This housing holds two servos at a robot's hip and swings sideways as a whole. One is needed per robot, five a year.

Datum: where the swing axis (x, forward) meets the first servo's axis (z, outward); y is down. Each servo case is 46.5 × 28.5 × 34, with its shaft 11.25 from one end and its front face at z 9. Servo one has its shaft at x 0, y 0 and its long end forward. Servo two is reversed, with its shaft at x 24, y −28.5. Their horns are 20.5 across and reach z 11. Each case has M2.5 threads along its side, 8 and 32 from the shaft, in two rows 11 and 23 behind its front face.

A third servo swings the housing. Its horn face is at x −19.5, with a boss 8 × 2 and eight M2 threads on a 16 mm circle. In front, a 4 mm pivot screw enters a metal bush, 8.9 in diameter, on the x axis; its bearing starts at x 42.5. On the inner side stands a fixed bar, its near face at z −28.75 when the housing is upright, its upper edge at y −4.5 and its lower edge at y 23.75. The housing swings up to 20° each way beside it.

Each servo can give 4.1 N m. The two servos' leads need strain relief.

Both servos slide into one closed pocket, 47 × 57.5 mm, from the inner side. That leaves 0.25 mm a side for the print's shrinkage, and the walls hold them against their own torque. M2.5 screws through floor and roof fix them. The outer face is 2 mm thick, level with the horns, with clearance holes round them. The floor's inner edge is cut back 2.5 mm; uncut, it would swing to z −29.6 at 20°, into the fixed bar. The ends of the pocket's walls then come nearest, at z −28.45, and clear the bar by 0.3 mm.

At the rear, a pad 24 mm across sits on the swing servo's horn, centred by an 8.3 mm bore. Its four screw holes continue as straight counterbores through the front wall, so a long driver reaches the heads before the two servos go in. In front, a 15 mm boss reaches x 41.5 and is reamed to 9 mm for the bush, which is set in epoxy to take up the 0.1 mm of play.

A hook on the roof takes a cable tie round both leads.

ABS stands the servos' warmth better than PLA. It is printed with the pocket open upward. The bush seat is reamed afterward, because it sets the swing axis, and the horn's screw holes are drilled.

The model, in build123d:

```python
"""Right inner housing. Holds the hip pitch servo and, reversed above it, the crank servo. x forward, y down, z outward."""

import math
from build123d import *

SERVO_L = 46.5
SERVO_W = 28.5
SERVO_T = 34
SERVO_NOSE = 11.25
SERVO_TAIL, SERVO_HALF = SERVO_L - SERVO_NOSE, SERVO_W / 2
SIDE_HOLES = (8, 32)
HOLE_ROWS = (11, 23)
HORN_D = 20.5
HORN_T = 2
HORN_CIRCLE = 16
PILOT_D = 8
PILOT_H = 2
BASE_X, BASE_Z = SERVO_L - 2 * SERVO_NOSE, SERVO_W  # crank axis from hip axis: two stacked servos, one reversed
WALL = 3.4
LAND = 3.5
POCKET_PLAY = 0.25  # on each side of a servo in a closed pocket, enough for the print's shrinkage
M2_HOLE = 2.3
M2_BORE = 4.2
M25_HOLE = 2.8
LEAD_IN = 0.3
POCKET_LEAD_IN = 0.7
BUSH_SEAT = 9
ROLL_BUSH_L = 5
SERVO_FACE = 9
HORN_FACE = SERVO_FACE + HORN_T
HOUSING_REAR = -16.5
HOUSING_BOSS = 41.5
HOUSING_CORNER = 4.5
HOUSING_ROOF, ROLL_HORN, ROLL_BOSS_D = -BASE_Z - SERVO_HALF - LAND, -19.5, 15
ANCHOR_X = 8
ANCHOR_W = 8
ANCHOR_H = 8
ANCHOR_WALL = 2.5
TIE_UP = 3
ROLL_PAD_D = HORN_CIRCLE + 8
REAR_BOSS, REAR_BOSS_D = HOUSING_REAR - 1, 13  # only for a housing that no servo swings (driven = False); not used here
CUT = Mode.SUBTRACT


def block(x, y, z, mode=Mode.ADD):
    """A box between the given pairs of limits."""
    with Locations((min(x), min(y), min(z))):
        Box(abs(x[1] - x[0]), abs(y[1] - y[0]), abs(z[1] - z[0]), align=Align.MIN, mode=mode)


def rod(at, along, d, length, mode=Mode.ADD):
    with Locations(Plane(at, z_dir=along)):
        Cylinder(d / 2, length, align=(Align.CENTER, Align.CENTER, Align.MIN), mode=mode)


def bore(at, along, d, depth):
    rod(at, along, d, depth, CUT)


def screw_hole(seat, along, hole, head, sunk, depth=LAND + 1):
    """A clearance hole from a screw head's seat, and the counterbore behind it."""
    bore(seat, along, hole, depth)
    bore(seat, -Vector(along), head, sunk)


def outline(plane, points, radius=0):
    with BuildSketch(plane) as s:
        Polygon(*points, align=None)
        if radius:
            fillet(s.vertices(), radius)
    return s.sketch


def polar(r, degrees):
    return r * math.cos(math.radians(degrees)), r * math.sin(math.radians(degrees))


def horn_holes(turn=45):
    return [polar(HORN_CIRCLE / 2, turn + 90 * k) for k in range(4)]


def led_bore(at, along, d, depth):
    """A bore with a lead-in chamfer at its mouth."""
    bore(at, along, d, depth)
    with Locations(Plane(at, z_dir=along)):
        Cone(d / 2 + LEAD_IN, d / 2 - LEAD_IN, 2 * LEAD_IN, align=(Align.CENTER, Align.CENTER, Align.MIN), mode=CUT)


def pocket_mouth(at, inward, x_dir, length, width):
    """The lead-in chamfer of a rectangular pocket."""
    with BuildSketch(Plane(at, x_dir, inward)) as s:
        Rectangle(length + 2 * POCKET_LEAD_IN, width + 2 * POCKET_LEAD_IN)
    extrude(s.sketch, 2 * POCKET_LEAD_IN, taper=45, mode=CUT)


driven = True

front, top, bottom, back = SERVO_TAIL + POCKET_PLAY, -BASE_Z - SERVO_HALF - POCKET_PLAY, SERVO_HALF + POCKET_PLAY, SERVO_FACE - SERVO_T
roof = HOUSING_ROOF
with BuildPart() as p:
    block((HOUSING_REAR, SERVO_TAIL + LAND), (roof, SERVO_HALF + LAND), (back, HORN_FACE))
    chamfer(p.edges().filter_by(Axis.Z).group_by(Axis.X)[0], HOUSING_CORNER)
    chamfer(p.edges().filter_by(Axis.Z).group_by(Axis.X)[-1], 2.5)
    block((HOUSING_REAR, front + WALL), (bottom, bottom + WALL), (back, back + 2.5), CUT)  # clears the fixed bar on the inner side as the housing swings
    block((-SERVO_NOSE - POCKET_PLAY, front), (top, bottom), (back, SERVO_FACE), CUT)
    pocket_mouth((BASE_X / 2, -BASE_Z / 2, back), (0, 0, 1), (1, 0, 0), SERVO_L + 2 * POCKET_PLAY, bottom - top)
    block((front, front + WALL), (top + 3, -SERVO_HALF - 3), (back, SERVO_FACE - 7), CUT)  # window on the crank servo
    for x, y in ((0, 0), (BASE_X, -BASE_Z)):
        bore((x, y, SERVO_FACE), (0, 0, 1), HORN_D + 1.5, HORN_T)
    for x in SIDE_HOLES:
        for row in HOLE_ROWS:
            bore((x, bottom, SERVO_FACE - row), (0, 1, 0), M25_HOLE, WALL)
            bore((BASE_X - x, top, SERVO_FACE - row), (0, -1, 0), M25_HOLE, WALL)
    anchor = [(roof, back), (roof - ANCHOR_H, back), (roof - ANCHOR_H, back + ANCHOR_WALL), (roof, back + ANCHOR_WALL + ANCHOR_H + 2)]
    extrude(outline(Plane.YZ.offset(ANCHOR_X), anchor), ANCHOR_W / 2, both=True)
    block((ANCHOR_X - ANCHOR_W, ANCHOR_X + ANCHOR_W), (roof - TIE_UP - 1.5, roof - TIE_UP + 1.5), (back + ANCHOR_WALL, back + ANCHOR_WALL + 1.5), CUT)
    rod((front, 0, 0), (1, 0, 0), ROLL_BOSS_D, HOUSING_BOSS - front)
    led_bore((HOUSING_BOSS, 0, 0), (-1, 0, 0), BUSH_SEAT, HOUSING_BOSS - front)
    if driven:
        rod((HOUSING_REAR, 0, 0), (-1, 0, 0), ROLL_PAD_D, HOUSING_REAR - ROLL_HORN)
        block((ROLL_HORN, HOUSING_REAR), (-ROLL_PAD_D, ROLL_PAD_D), (HORN_FACE, ROLL_PAD_D), CUT)  # flush with the outer face
        led_bore((ROLL_HORN, 0, 0), (1, 0, 0), PILOT_D + 0.3, PILOT_H + 0.2)
        for y, z in horn_holes():  # the counterbores run on through the front wall, for the driver
            screw_hole((ROLL_HORN + LAND, y, z), (-1, 0, 0), M2_HOLE, M2_BORE, 60)
    else:
        rod((HOUSING_REAR, 0, 0), (-1, 0, 0), REAR_BOSS_D, HOUSING_REAR - REAR_BOSS)
        led_bore((REAR_BOSS, 0, 0), (1, 0, 0), BUSH_SEAT, ROLL_BUSH_L + 2)

result = p.part
```
